This piece closes the rear of a servo motor's housing and carries its rear bearing and brake. Depths run rearward from the housing's end face. Places count from the motor's axis, seen from the rear: x to the right, y up.

- Housing: 74 mm bore, with a 1.5 mm O-ring round its mouth in a seat 77.8 mm across and 1.15 mm deep, which this piece's front face closes; outline 80 mm square, sides bowed to 81, a flute along each corner. Four M3 screws arrive at (22, 35.7) mm and its quarter turns, reaching 6.8 mm deep.
- Brake body: 64 mm across, rear face at 20.5 mm, three M3 screws on a 29.2 mm radius, the first at (7.6, 28.2) mm. In the housing's mouth stand the brake's front plate, 68 mm across, and a 69.6 mm circuit board, which ends 4.4 mm short of the housing's end face.
- Bearing: 35 x 11 mm, directly behind the brake, end play 0.1 mm. A retaining ring behind it sweeps 22 mm.
- Three 3.6 mm pins pass 31 mm below the axis, 6 mm apart, with leads whose plugs measure up to 7.9 x 5 mm.
- Rear cover: four M3 screws on a 71 mm square, each through a recess in the cover's front face, 5.3 mm wide and 1.5 mm deep; that face must stop 30 mm deep at the corners, where it squeezes a 2.6 mm gasket to 2 mm. Along the middle of each side the gasket's front lies 1 mm deeper. A circuit board starts at 37 mm.
- Loads: 150 N radial and 90 N rearward on the bearing, 5.5 N m from the brake. IP65.
- 5,000 a year.

Bearing, brake and housing must share one axis, so their three seats are turned from the front in one chucking. The rest of the shape is complicated and light, and 5,000 a year pays for a die: A380, die cast.

A 73.95 mm spigot, 5 mm long, enters the housing. The brake has a 1.5 mm deep pilot and rests on a 3.5 mm floor. The bearing's lip lies at 31.6 mm, which leaves 11.1 mm for an 11 mm bearing. The lip's 25 mm hole clears the retaining ring. The bearing hub ends at 34.6 mm, 2.4 mm short of the board.

A window 27.2 mm wide in the floor passes pins and plugs. The corner flutes run out on a cone, and the heavy corners behind them are cored out.

Four bosses rise 3.5 mm from the rear rim. Their 5.2 mm pilots centre the cover, and their tops stop it, so metal sets the gasket's squeeze.

The part in CadQuery (millimetres):

```python
"""Rear shield."""

import cadquery as cq
from math import cos, radians, sin, sqrt, tan

HALF, CROWN, CORNER_R = 40, 0.5, 5
STOCK = 0.5  # on cast faces that are machined
LEAD_IN = 0.5
FLANGE_T = 10
TIE_AT = (22, 35.7)
M3_CLEAR = 3.4
HOUSING_L = 62
FLUTE_WALL, FLUTE_RIM, FLUTE_R, RIM_R = 26.5, 37.8, 6, 1
STATOR_D = 74
SPIGOT_PLAY = 0.05
SHIELD_AT = FLANGE_T + HOUSING_L
CONE_FROM, CONE_TO, BAND_FROM = 5, 16.3, 10.5
REAR_HALF, STRIP_HALF = 39.9, 39.7
SHIELD_SPIGOT_L, SHIELD_BORE = 5, 70
BRAKE_PILOT_AT, BRAKE_SEAT, SHIELD_FLOOR = 19, 20.5, 24
ROOM_HALF, ROOM_R = 36.7, 16  # the room for the electronics
REAR_BEARING, END_PLAY = (15, 35, 11), 0.1  # 6202: it locates the rotor, between the brake's body and the shield's lip
REAR_LIP_AT = BRAKE_SEAT + END_PLAY + REAR_BEARING[2]
REAR_HUB_D, REAR_HUB_END, REAR_LIP_D = 41.5, 34.6, 25
WINDOW_HALF, WINDOW_TOP, WINDOW_R = 13.6, -22.4, 34.2  # passes the phase pins, and the brake's and thermistor's leads with their plugs on
CORE_OUT_R, CORE_OUT_FLOOR, LUMP_AT, LUMP_HOLE = 37.8, 13, (35.8, 21.3), 4.4
BOSS_D, BOSS_FOOT_D, BOSS_H, BOSS_PILOT_L = 5.2, 5.8, 3.5, 1.7  # four pilots centre the cover, and with it the angle sensor
TIE_THREAD, BOSS_THREAD, DRILL_PAST = 8, 7, 2
STRIP_AT = 100
FRONT_STEP = 1
STEP_FROM, STEP_TO = 22, 28
COVER_GRID = 71
BRAKE_D = 64
BRAKE_CIRCLE_R = 29.2


def spun(point, angle):
    """A point turned about the origin."""
    c, s = cos(radians(angle)), sin(radians(angle))
    return (point[0] * c - point[1] * s, point[0] * s + point[1] * c)


def round_of(point, count, start=0):
    """Even copies of a point round the origin."""
    return [spun(point, start + 360 * k / count) for k in range(count)]


def level(z):
    return cq.Location((0, 0, z))


def rounded_polygon(points):
    """A polygon of (x, y) points; a third number rounds that corner."""
    corners = [point[:2] for point in points]
    sketch = cq.Sketch().polygon([*corners, corners[0]])
    for x, y, radius in [point for point in points if len(point) > 2]:
        sketch = sketch.vertices(cq.selectors.NearestToPointSelector((x, y, 0))).fillet(radius).reset()
    return sketch


def half_section(points):
    """A profile of (radius, z) points, revolved about Z; a third number rounds that corner."""
    return cq.Workplane("XZ").placeSketch(rounded_polygon(points)).revolve(360, (0, 0, 0), (0, 1, 0))


def lofted(*sections):
    return cq.Workplane("XY").placeSketch(*sections).loft(ruled=True)


def placed(shape, points, z=0):
    """Copies of a shape at points of height z."""
    return cq.Workplane("XY", origin=(0, 0, z)).pushPoints(points).eachpoint(lambda at: shape.moved(at), True)


def crowned(z, half, crown, corner=CORNER_R):
    """The frame's square at height z, its sides bowed out by the crown."""
    sides = []
    for turn in range(0, 360, 90):
        side = [spun(p, turn) for p in ((half, -half), (half + crown, 0), (half, half))]
        sides.append(cq.Edge.makeThreePointArc(*[cq.Vector(*p) for p in side]))
    return cq.Sketch().face(cq.Wire.assembleEdges(sides)).vertices().fillet(corner).reset().moved(level(z))


def square(z, half, corner):
    return cq.Sketch().rect(2 * half, 2 * half).vertices().fillet(corner).reset().moved(level(z))


def flute(z, out=0.0):
    """What one corner flute takes from the frame, moved outward by out."""
    wall, rim, far = FLUTE_WALL + out, FLUTE_RIM + out, HALF + 8
    return rounded_polygon([
        (wall, wall, FLUTE_R), (rim, wall, RIM_R), (rim + 5, wall - 5), (far, wall - 5),
        (far, far), (wall - 5, far), (wall - 5, rim + 5), (wall, rim, RIM_R),
    ]).moved(level(z))


def stepped(corners, middle, start=STEP_FROM, end=STEP_TO, below=-20, reach=HALF + 8):
    """All that lies ahead of a seam which runs at one height round the corners and at another along the middle of each side."""
    along_x, along_y = [
        cq.Workplane(plane)
        .moveTo(-end, corners)
        .lineTo(-reach, corners)
        .lineTo(-reach, below)
        .lineTo(reach, below)
        .lineTo(reach, corners)
        .lineTo(end, corners)
        .spline([(start, middle)], tangents=[(-1, 0), (-1, 0)], includeCurrent=True)
        .lineTo(-start, middle)
        .spline([(-end, corners)], tangents=[(-1, 0), (-1, 0)], includeCurrent=True)
        .close()
        .extrude(reach, both=True)
        for plane in ("XZ", "YZ")
    ]
    return along_x.union(along_y)


def tapped(d, pitch, length, past=DRILL_PAST, point=140):
    """A blind tapped hole from z = 0 along -Z: the thread, and the tap drill beyond it."""
    drill, depth = (d - pitch) / 2, length + past
    return half_section([(0, 0), (0, -depth - drill / tan(radians(point / 2))), (drill, -depth), (drill, -length), (d / 2, -length), (d / 2, 0)])


TIES = round_of(TIE_AT, 4)
LUMPS = round_of(LUMP_AT, 4)
CORNERS = round_of((COVER_GRID / 2, COVER_GRID / 2), 4)
BRAKE_REAR_HOLES = round_of((BRAKE_CIRCLE_R, 0), 3, 75)


def shield_flute():
    """One flute, run out against a cone."""
    root = (FLUTE_WALL + FLUTE_R) * sqrt(2) - FLUTE_R
    tip = (REAR_HALF - CORNER_R) * sqrt(2) + CORNER_R
    slope = (CONE_TO - CONE_FROM) / (tip - root)
    return lofted(flute(-2, -0.08), flute(CONE_TO + 2, 0.72)).cut(
        half_section([(0, CONE_FROM - 2 * slope), (root - 2, CONE_FROM - 2 * slope), (tip + 1, CONE_TO + slope), (80, CONE_TO + slope), (80, 30), (0, 30)])
    )


def lead_window(z):
    return (
        cq.Sketch()
        .circle(WINDOW_R)
        .push([(0, WINDOW_TOP - WINDOW_R / 2)])
        .rect(2 * WINDOW_HALF, WINDOW_R, mode="i")
        .reset()
        .vertices()
        .fillet(1.5)
        .reset()
        .moved(level(z))
    )


def corner_pocket(z, inset):
    """The crescent between the brake's chamber and a corner of the shield."""
    half, corner = ROOM_HALF - 0.6 - inset, ROOM_R - 0.6 - inset
    return (
        cq.Sketch()
        .rect(2 * half, 2 * half)
        .vertices()
        .fillet(corner)
        .reset()
        .push([(HALF, HALF)])
        .rect(2 * HALF, 2 * HALF, mode="i")
        .reset()
        .circle(CORE_OUT_R + inset, mode="s")
        .vertices("<X or <Y")
        .fillet(1.6 - inset)
        .reset()
        .moved(level(z))
    )


def shield_casting():
    """The rear shield as it leaves the die."""
    rim, seat, spigot, bore = STRIP_AT - SHIELD_AT, REAR_BEARING[1] / 2, STATOR_D / 2, SHIELD_BORE / 2
    nose = -SHIELD_SPIGOT_L - STOCK
    casting = lofted(
        crowned(-STOCK, HALF, CROWN),
        crowned(BAND_FROM, REAR_HALF, CROWN - 0.05),
        crowned(CONE_TO + 0.2, REAR_HALF - 0.06, 0.05),
        crowned(rim + 2, STRIP_HALF - 0.06, 0.05),
    ).intersect(stepped(rim, rim + FRONT_STEP))
    one_flute = shield_flute()
    for turn in range(0, 360, 90):
        casting = casting.cut(one_flute.rotate((0, 0, 0), (0, 0, 1), turn))
    casting = (
        casting
        .union(half_section([(0, nose), (spigot + 0.4, nose), (spigot + 0.6, 0), (0, 0)]))
        .cut(lofted(square(SHIELD_FLOOR, ROOM_HALF - 0.3, ROOM_R - 0.3), square(rim + 2, ROOM_HALF + 0.1, ROOM_R + 0.1)))
        .union(half_section([(0, SHIELD_FLOOR - 1), (REAR_HUB_D / 2 + 2, SHIELD_FLOOR - 1), (REAR_HUB_D / 2 + 2, SHIELD_FLOOR), (REAR_HUB_D / 2 + 0.4, SHIELD_FLOOR, 0.8), (REAR_HUB_D / 2, REAR_HUB_END, 0.8), (0, REAR_HUB_END)]))
        .union(placed(cq.Solid.makeCone(BOSS_FOOT_D / 2, BOSS_FOOT_D / 2 - 0.12, BOSS_H + STOCK), CORNERS, rim))
        .cut(half_section([(0, nose), (bore + 0.2, nose), (bore - 0.6, BRAKE_PILOT_AT, 0.8), (BRAKE_D / 2 - 0.4, BRAKE_PILOT_AT), (BRAKE_D / 2 - 0.5, BRAKE_SEAT - STOCK), (seat - 0.25, BRAKE_SEAT - STOCK),
                           (seat - 0.75, REAR_LIP_AT - 0.4, 0.6), (REAR_LIP_D / 2 + 0.15, REAR_LIP_AT - 0.4), (REAR_LIP_D / 2, REAR_HUB_END), (0, REAR_HUB_END)]))
        .cut(cq.Workplane("XY").placeSketch(lead_window(BRAKE_PILOT_AT - 0.5)).extrude(SHIELD_FLOOR - BRAKE_PILOT_AT + 1.5, taper=3))
    )
    corner = lofted(corner_pocket(SHIELD_FLOOR + 0.1, 0), corner_pocket(CORE_OUT_FLOOR, 0.55))  # cored out of the heavy corners
    for turn in range(0, 360, 90):
        casting = casting.cut(corner.rotate((0, 0, 0), (0, 0, 1), turn))
    return (
        casting
        .cut(placed(cq.Solid.makeCone(LUMP_HOLE / 2, LUMP_HOLE / 2 - 0.55, 11), LUMPS, -1))
        .cut(placed(cq.Solid.makeCone(1.27, 0.95, 7), TIES, -1))  # leads for the tap drill
    )


def shield_spigot_profile():
    spigot = (STATOR_D - SPIGOT_PLAY) / 2
    return [(SHIELD_BORE / 2 - 1, -SHIELD_SPIGOT_L), (spigot - LEAD_IN, -SHIELD_SPIGOT_L), (spigot, -SHIELD_SPIGOT_L + LEAD_IN), (spigot, 0), (50, 0)]


def shield_seat_profile():
    """From the front: the brake's pilot and seat, the bearing's bore and lip."""
    pilot, seat = BRAKE_D / 2 + 0.03, REAR_BEARING[1] / 2
    return [(pilot + 0.3, BRAKE_PILOT_AT), (pilot, BRAKE_PILOT_AT + 0.3), (pilot, BRAKE_SEAT), (seat + 0.3, BRAKE_SEAT), (seat, BRAKE_SEAT + 0.3), (seat, REAR_LIP_AT), (REAR_LIP_D / 2 - 0.5, REAR_LIP_AT)]


boss_top = STRIP_AT - SHIELD_AT + BOSS_H
boss_turning = (
    cq.Workplane("XY", origin=(0, 0, boss_top - BOSS_PILOT_L))
    .pushPoints(CORNERS)
    .circle(BOSS_FOOT_D)
    .circle(BOSS_D / 2)
    .extrude(BOSS_H)
)
boss_facing = cq.Workplane("XY", origin=(0, 0, boss_top)).pushPoints(CORNERS).circle(BOSS_FOOT_D).extrude(2)
brake_holes = (
    cq.Workplane("XY", origin=(0, 0, BRAKE_SEAT))
    .pushPoints(BRAKE_REAR_HOLES)
    .circle(M3_CLEAR / 2)
    .extrude(SHIELD_FLOOR - BRAKE_SEAT)
)

shield = (
    shield_casting()
    .cut(half_section([(0, -9), (0, REAR_LIP_AT), *shield_seat_profile()[::-1], (BRAKE_D / 2 + 0.33, -SHIELD_SPIGOT_L), *shield_spigot_profile(), (50, -9)]))
    .cut(boss_turning)
    .cut(boss_facing)
    .cut(placed(tapped(3, 0.5, BOSS_THREAD).val(), CORNERS, boss_top))
    .cut(placed(tapped(3, 0.5, TIE_THREAD).rotate((0, 0, 0), (1, 0, 0), 180).val(), TIES))
    .cut(brake_holes)
)

result = shield
```
